We need the pieces that carry the track units on the hull of a small tracked robot. Measure outward from the inner face of the track unit. The hull's steel cross tube, 28 mm outside with a 2 mm wall, ends 33 mm inboard of that face. The track unit is 74 mm wide over its two side plates. It slides on from outside through 18.5 mm holes, one in each plate stretched to 21.5 mm, and has a 22 mm bore between the plates. An M10 × 20 screw over a 6 mm thick washer holds it on and must clamp it tight.

Worst load is 2.2 kN upward, 37 mm out from the datum, when the robot drops off a sill. The piece stays on the hull for life, but the track unit must come off for repair. It's wet and gritty there. 240 a year.

The track unit has to hang on a cantilever and be clamped endwise, so this is a stepped round piece, turned from S235, which welds to the tube.

- The plug is 23.8 mm across and 25 mm long, and enters the tube's 24 mm bore before welding.
- The 28 mm collar continues the tube for 33 mm and ends in a flat shoulder for the inner side plate.
- The post is 17.7 mm, which leaves 0.8 mm in the holes for coating and weld scatter. At the shoulder it sees 2.2 kN × 37 mm = 81 N m, or 150 MPa against a yield of 235.
- It is 73.5 mm long, 0.5 mm short of the unit, so the washer presses on the unit and not on the post.
- The M10 thread is 18 mm deep; the screw uses 13.5.

A 16 mm bore, 46 mm deep from the inner end, saves about 70 g.

The model, in build123d:

```python
"""Stub."""

from build123d import *

TAP_DRILL = {3: 2.5, 4: 3.3, 5: 4.2, 6: 5.0, 8: 6.8, 10: 8.5}
WELD_GAP = 0.2  # play of the plug in the tube that it is welded into
TRACK_Y = 275
HUB_HALF = 37
POST_D = 17.7
BEAM_D, BEAM_WALL, BEAM_HALF, STUB_PLUG, STUB_HOLLOW, STUB_THREAD = 28, 2, 205, 25, (16, -12), 18


def half_section(*corners):
    """Half the section of a turned piece. A corner is (diameter, z), or (diameter, z, chamfer)."""
    spots, points = [Vector(c[0] / 2, c[1]) for c in corners], []
    for k, (corner, spot) in enumerate(zip(corners, spots)):
        neighbours = (spots[k - 1], spots[(k + 1) % len(spots)])
        points += [spot + (other - spot).normalized() * corner[2] for other in neighbours] if len(corner) > 2 else [spot]
    with BuildSketch(Plane.XZ) as section:
        with BuildLine():
            Polyline(points, close=True)
        make_face()
    return section.sketch


plug, collar, end = BEAM_D - 2 * BEAM_WALL - WELD_GAP, BEAM_HALF - (TRACK_Y - HUB_HALF), 2 * HUB_HALF - 0.5
floor = end - STUB_THREAD
with BuildPart() as stub:
    revolve(half_section((0, STUB_HOLLOW[1]), (STUB_HOLLOW[0], STUB_HOLLOW[1]), (STUB_HOLLOW[0], collar - STUB_PLUG), (plug, collar - STUB_PLUG, 1),
                         (plug, collar), (BEAM_D, collar, 1), (BEAM_D, 0, 0.5), (POST_D, 0), (POST_D, end, 1),
                         (10, end), (10, floor), (TAP_DRILL[10], floor), (TAP_DRILL[10], floor - 4), (0, floor - 4)), Axis.Z)

result = stub.part
```
